Design the rear closure of a driven robot joint. It covers the electronics and also carries the joint on its neighbour.

The outer rear face is z = 0. There the neighbour centres with a Ø65.92 spigot, 2 mm high, and is held by up to twelve M5 screws on Ø102, at 15° and every 30° on, which reach 8 mm in. A Ø4 dowel stands on the same circle at 0°. At the front, the motor housing offers a Ø114 recess from z = 20 to 24 and six M5 threads on Ø102, at 30° and every 60° on. Inside, a Ø88 brake begins at z = 17.5, with a Ø75 board behind it. Leads pass through the middle.

The joint sees 372 N m of peak torque and 273 N m of tilt. Drinks may be spilled on it. Yearly need: 100.

Everything here is round, so I turn it from aluminium 6061-T6 and then drill both bolt patterns. Nickel plating finishes it.

The outside is Ø113.92, which enters the recess with 0.08 mm of play. A Ø90 bore clears the brake by 1 mm all round and leaves a 12 mm ring for the screws. A 3 mm web at the rear holds the Ø66 centring bore.

Six screws join it to the motor housing. At about 11 kN each and a friction of 0.15 they hold 6 × 11,000 × 0.15 × 0.051 = 505 N m, above the 372 N m peak. Their heads sink 16 mm, so 8 mm of metal is clamped and the rear face stays flat.

An O-ring groove lies at z = 21 to 23, inside the recess. The counterbores end 5 mm before it, so only the narrower screw holes pass under the groove.

The rear face needs seals of its own: without them, a drink that creeps in between it and the neighbour reaches the board through the Ø66 bore, or past the six sunk screws, which lie inside the front O-ring. For the bore, a groove in the rear face, from Ø79 to Ø83 and 1.15 mm deep, takes an O-ring 78 × 1.5, which the neighbour's flat face squeezes by 0.35 mm. It leaves 1.85 mm of the web.

That ring can't take in the six screws, as only 1.5 mm of rim is left outside their counterbores. So once they are tight, 3 mm of neutral-cure silicone goes over each head, up to the wall all round, and cures for two days before the neighbour goes on. It ends 8 mm below the rear face, so that none gets between the clamped faces, which hold by friction. Whoever opens the joint picks it out and renews it.

The part in FreeCAD (millimetres):

```python
"""Large rear housing. Closes the module over its board, and carries the rear bolt circle."""

import math
import FreeCAD as App
import Part
from FreeCAD import Vector

PITCH = {2: 0.4, 2.5: 0.45, 3: 0.5, 4: 0.7, 5: 0.8, 6: 1, 8: 1.25, 12: 1, 16: 1.5, 20: 1.5}  # from M12, the fine threads of panel fittings
CLEARANCE = {2: 2.4, 2.5: 2.9, 3: 3.4, 4: 4.5, 5: 5.5, 6: 6.6, 12: 13.5}
COUNTERBORE = {2: 4.2, 2.5: 5, 3: 6, 4: 7.5, 5: 9, 6: 11}
PILOT_PLAY = 0.08
LEAD_IN = 0.5
DOWN = Vector(0, 0, -1)

end = 114  # diameter of both end bands
circle = 102  # bolt circle of both faces, with its thread
screw = 5
pilot = 66  # centring bore of both faces
grip = 8  # how far a bracket's screws go in
cover_bore = 90
dowel = min(screw, 4)

REAR_LENGTH = 24
REAR_WEB = 3
REAR_SCREW_SEAT = 16
GROOVE_Z = 21
GROOVE_WIDTH = 2
GROOVE_DEPTH = 1.15
FACE_GROOVE = 79  # inside diameter of the rear face's groove, for an O-ring 78 x 1.5
DOWEL_DEPTH = 5.5
FACE_ANGLES = range(15, 360, 30)
RIB_ANGLES = range(30, 360, 60)


def polar(diameter, angle):
    return diameter / 2 * math.cos(math.radians(angle)), diameter / 2 * math.sin(math.radians(angle))


def ring(diameter, angles, z):
    """Points on a bolt circle about z."""
    return [Vector(*polar(diameter, a), z) for a in angles]


def chamfered(outline):
    """Corners (diameter, z, chamfer) of a turned section as points in the XZ plane."""
    corners = [Vector(c[0] / 2, 0, c[1]) for c in outline]
    points = []
    for k, (entry, corner) in enumerate(zip(outline, corners)):
        if len(entry) == 3:
            for other in (corners[k - 1], corners[(k + 1) % len(corners)]):
                points.append(corner + (other - corner).normalize() * entry[2])
        else:
            points.append(corner)
    return points


def section(outline):
    """Half section of a turned piece."""
    points = chamfered(outline)
    return Part.Face(Part.makePolygon(points + [points[0]]))


def drill(shape, points, way, diameter, depth):
    """Holes whose mouths lie at the points and face `way`."""
    return shape.cut([Part.makeCylinder(diameter / 2, depth, p, way * -1) for p in points])


def tap(shape, points, way, size, grip):
    """Blind threads for screws that go in by `grip`, with the core hole below them."""
    shape = drill(shape, points, way, size - PITCH[size], grip + 4 * PITCH[size])
    return drill(shape, points, way, size, grip + 2 * PITCH[size])


def counterbore(shape, points, way, size, seat, depth):
    shape = drill(shape, points, way, CLEARANCE[size], depth)
    return drill(shape, points, way, COUNTERBORE[size], seat)


def rear_housing_outline():
    spigot, root = end - PILOT_PLAY, end - 2 * GROOVE_DEPTH
    face_rim = FACE_GROOVE + 2 * GROOVE_WIDTH
    return [(pilot, 0, LEAD_IN), (FACE_GROOVE, 0), (FACE_GROOVE, GROOVE_DEPTH), (face_rim, GROOVE_DEPTH), (face_rim, 0), (spigot, 0, LEAD_IN), (spigot, GROOVE_Z), (root, GROOVE_Z), (root, GROOVE_Z + GROOVE_WIDTH), (spigot, GROOVE_Z + GROOVE_WIDTH),
            (spigot, REAR_LENGTH, 0.3), (cover_bore, REAR_LENGTH, 0.3), (cover_bore, REAR_WEB), (pilot, REAR_WEB)]


housing = section(rear_housing_outline()).revolve(Vector(0, 0, 0), Vector(0, 0, 1), 360)
housing = tap(housing, ring(circle, FACE_ANGLES, 0), DOWN, screw, grip)
housing = counterbore(housing, ring(circle, RIB_ANGLES, 0), DOWN, screw, REAR_SCREW_SEAT, REAR_LENGTH)  # the heads are sealed with silicone
housing = drill(housing, ring(circle, [0], 0), DOWN, dowel, DOWEL_DEPTH)

result = housing.removeSplitter()
Part.show(result)
```
